- Lets a fitter bolt a castor bracket to the front of a machine frame when the machine has to be moved.
- Frame: upright face of a steel hollow section, 150 high with a 3 mm wall. There is no access behind it, and the wall has no holes for the screws to run into.
- Bracket: four M8 screws, 44 apart sideways and 34 apart in height.
- Load: the machine weighs 350 kg and two castors carry half, so about 860 N each, acting some 60 mm in front of the face.
- Used indoors, a few times in the machine's life.
- Two a machine, 600 a year.

The frame's 3 mm wall is too thin to hold M8 threads, and no nut can be put behind it. So a thick plate brings the threads and spreads the load into the wall through a weld all round.

It is S235, laser-cut, 80 x 68 x 10 with 5 mm corners, and coated with the frame. Ten millimetres give each M8 1.25 diameters of thread. The wall closes the holes behind, so a screw that is too long bottoms on it and leaves the bracket loose: its length must be the bracket's thickness plus 8 to 9 mm, which still engages a full diameter. The four 8 mm holes, at ±22 and ±17, are the thread size.

The castor is pushed up in front of the face, so its lever pulls on the lower pair of screws: 860 × 60 / 34 = 1.5 kN, or 0.76 kN each, which is little for M8. Outside the holes 14 mm of plate remain at the sides and 13 above and below, room for the bracket and the weld.

The part in build123d (millimetres):

```python
"""Castor pad."""

from functools import cache
from build123d import *

PAD = (80, 68, 10)
PAD_HOLES = (22, 17)
DOWN = (Align.CENTER, Align.CENTER, Align.MAX)


def drill(places, d, depth, above=0):
    with Locations(*[at * Pos(0, 0, above) for at in places]):
        Cylinder(d / 2, depth + above, align=DOWN, mode=Mode.SUBTRACT)


def slab(w, h, t, r=0):
    with BuildSketch() as outline:
        RectangleRounded(w, h, r) if r else Rectangle(w, h)
    extrude(outline.sketch, t)


def corners(x, y, z=0):
    return [Pos(a * x, b * y, z) for a in (-1, 1) for b in (-1, 1)]


@cache
def make_castor_pad():
    with BuildPart() as pad:
        slab(*PAD, 5)
        drill(corners(*PAD_HOLES, PAD[2]), 8, PAD[2])
    return pad.part


result = make_castor_pad()
```
